- Metal core of a finger-tightened screw that holds a cable plug on a radio; two per plug, 40,000 a year.
- Datum: front face of the plug's flange; distances along the screw, forward negative, mm.
- Screws into a 4-40 UNC post. With the knob seated, its tip must reach 3.5 ahead of the flange.
- Passes a 3.05 hole in the flange, then an elastomer bore 2.5 across from 5.4 to 12.4.
- It is screwed through that bore once, then must turn freely, slide back at least 3.5 and not fall out.
- A plastic knob is moulded on its rear end. The knob seats at 19.8, may reach 35, and must neither spin nor pull off. It is up to 7.7 across.
- Handled often, in damp vehicles.

One diameter must turn freely in a 2.5 mm bore while another cannot fall back through it. Thread rolling gives just that. The shank is 2.43 mm, the pitch diameter of a 4-40 thread, and rolling raises the crests to 2.85 mm, wider than the bore.

The thread is only 5 mm long. Seated, it ends 1.5 mm behind the flange's face, so it can slide back 3.9 mm before it meets the bore at 5.4 mm. The tip is then 0.4 mm behind the face.

The blank is C10C steel, cold headed and 34 mm long. Its head is 4 mm across and 2.5 mm long. A rolled knurl keeps the knob from spinning, and the step down to the shank keeps it from pulling off. The small head also leaves plastic around it. A 0.3 mm chamfer starts the thread. The 4 µm of nickel stands up to handling but only slows rust: so thin a coat is porous, and in a damp vehicle the steel will spot. A thicker one would crowd the thread, since it adds four times its thickness to the pitch diameter. Where spots can't be accepted, the blank must be a cold-heading stainless steel, left unplated.

CAD program (CadQuery, mm):

```python
"""Thumbscrew shank."""

import cadquery as cq

THREAD_D = 2.845
THREAD_L = 5
TIP_Y = -3.5
SHANK_D = 2.43
KNURL_D, KNURL_L, KNURL_END = 4, 2.5, 30.5

knurl = (
    cq.Workplane("XY", origin=(0, 0, KNURL_END - KNURL_L))
    .circle(KNURL_D / 2)
    .extrude(KNURL_L)
    .edges("%CIRCLE")
    .fillet(0.3)
)
shank = (
    cq.Workplane("XY", origin=(0, 0, TIP_Y))
    .circle(SHANK_D / 2)
    .extrude(KNURL_END - KNURL_L - TIP_Y)
)
thread = (
    cq.Workplane("XY", origin=(0, 0, TIP_Y))
    .circle(THREAD_D / 2)
    .extrude(THREAD_L)
)

result = knurl.union(shank).union(thread).faces("<Z").edges().chamfer(0.3)
```
